Finger and thumb tighten a tilt joint under a camera housing with this grip, to about 0.5 N·m. It turns a standard M5 × 25 hexagon bolt, 8 mm across flats with a head 3.5 thick, and never parts from it. Distances run outward along the bolt's axis from the joint's clamping face.

- The knob bears on a round seat 11.6 mm across, at 0.
- The cap nut's mouth lies 15.9 mm beyond the seat on the other side. Its thread is 7.5 deep, and at least 4 mm must engage.
- The housing overhangs the knob as far as 28.7 mm out. Up to there, keep within 7 mm of the axis at every angle of turn. From the seat to 4.8 mm out, keep within 6 mm: a spring arm of the mount stands 6.2 mm from the axis between 2.8 and 4.8 mm out, and the knob must pass it on its way in and out.
- Wet, cold fingers must get a good hold beyond the overhang.
- It lives in salt water and sand.

200,000 are needed a year.

The grip has to sit beyond the overhang, so the knob is a long stem with wings at its far end. It is 42 mm long and 11.6 across at the seat. The wings are 19.5 mm across and 3 thick. They reach full width about 35 mm out, clear of the housing as they turn.

I mould it in polycarbonate over the bolt. The hexagon head keys the plastic, so there is nothing to glue or press. The head is sunk 4.2 mm above the seat, which leaves 20.8 mm of thread standing out and about 5 mm engaged in the nut.

A solid stem would be thick and sink as it cools. I core it from the outer end with an 8.6 mm bore that stops 2 mm above the head. Bore and outside taper the same way, so the wall stays near 1.9 mm. At 0.5 N·m that tube sees only about 2 MPa in shear.

The model, in CadQuery:

```python
"""Thumb knob."""

import math

import cadquery as cq

DRAFT, FINE_DRAFT = 1, 0.5
NUT_AF = 8
BOLT_D, BOLT_L, BOLT_HEAD, BOLT_SUNK = 5, 25, 3.5, 4.2
KNOB_D, KNOB_L, KNOB_BORE, WING_R, WING_T, WING_L = 11.6, 42, 8.6, 10, 3, 12


def turned(points):
    """A solid of revolution about z through (radius, height) points."""
    return cq.Workplane("XZ").polyline(points).close().revolve(360, (0, 0, 0), (0, 1, 0))


def make_bolt():
    """ISO 4017, M5."""
    head = cq.Workplane("XY").polygon(6, NUT_AF / math.cos(math.pi / 6)).extrude(BOLT_HEAD)
    head = head.intersect(
        turned([(0, 0), (4, 0), (4.7, 0.5), (4.7, BOLT_HEAD - 0.5), (4, BOLT_HEAD), (0, BOLT_HEAD)])
    )
    shank = cq.Workplane("XY").circle(BOLT_D / 2).extrude(-BOLT_L)
    return head.union(shank)


# looking down from the top of the knob, local x along the wings
top = cq.Plane(origin=(0, 0, KNOB_L), xDir=(0, 1, 0), normal=(0, 0, -1))

wings = (
    cq.Sketch()
    .polygon([
        (-WING_R, KNOB_L),
        (0.2 - WING_R, KNOB_L - WING_L + 3),
        (0, KNOB_L - WING_L - 5),
        (WING_R - 0.2, KNOB_L - WING_L + 3),
        (WING_R, KNOB_L),
        (-WING_R, KNOB_L),
    ])
    .vertices(">>Y[1]")
    .fillet(4)
)
knob = cq.Workplane("YZ").placeSketch(wings).extrude(WING_T, both=True)
knob = knob.intersect(
    cq.Workplane(top).slot2D(2 * WING_R - 0.5, WING_T).extrude(KNOB_L, taper=DRAFT)
)
knob = knob.union(cq.Workplane("XY").circle(KNOB_D / 2).extrude(KNOB_L, taper=-FINE_DRAFT))
knob = knob.faces("<Z").edges().chamfer(0.8)

bore = (
    cq.Workplane(top)
    .circle(KNOB_BORE / 2)
    .extrude(KNOB_L - BOLT_SUNK - BOLT_HEAD - 2, taper=FINE_DRAFT)
)
knob = knob.cut(bore).cut(make_bolt().translate((0, 0, BOLT_SUNK)))

result = knob
```
